- Carries the rating and the warning "insulated conductors only" on a clip-on current sensor.
- It goes on the front of a polypropylene housing, on a flat face about 15.3 mm wide that leans 0.5° from upright.
- Heights from the sensor's underside: a welded seam at 3 mm, and the lower edge of a moving latch at 16.8 mm. The label must stay between them.
- Fingernails reach for the latch just above it, so the corners mustn't lift.
- Dry indoor air, -25 to 60 °C, wiped now and then.
- 200,000 a year, applied by hand or machine after the final test.

The text has to survive wiping and fingernails, so I choose white polyester film rather than paper, 0.1 mm thick, with an adhesive made for polypropylene. The film alone doesn't keep the ink on under fingernails, so the text is printed beneath a clear polyester overlaminate, which is counted in the 0.1 mm. It is die cut from the roll.

I use most of the face, because the warning must be readable. A width of 13.6 mm leaves about 0.85 mm on each side, so a slightly crooked label still lies flat. The height is 12.4 mm. I place its centre 9.9 mm above the sensor's underside, so it runs from 3.7 to 16.1 mm, clear of the seam and of the latch by 0.7 mm each. A label put on by hand can land about 0.5 mm off, and this one then still has 0.2 mm free. Centred 0.5 mm higher, it would clear the latch by only 0.2 mm, and could end up under it.

The corners have a radius of 1.4 mm, since a square corner is the first place a fingernail would lift.

The part in OpenSCAD (millimetres):

```openscad
// Label, lying on its adhesive side at z = 0. The origin is at its centre, which goes 9.9 above the sensor's underside; y points up the housing.

$fn = 96;

LABEL_X = 13.6;
LABEL_H = 12.4;
LABEL_R = 1.4;
LABEL_T = 0.1;

module rectangle_rounded(x, y, r) {
    offset(r = r)
        square([x - 2 * r, y - 2 * r], center = true);
}

module label() {
    linear_extrude(height = LABEL_T)
        rectangle_rounded(LABEL_X, LABEL_H, LABEL_R);
}

label();
```
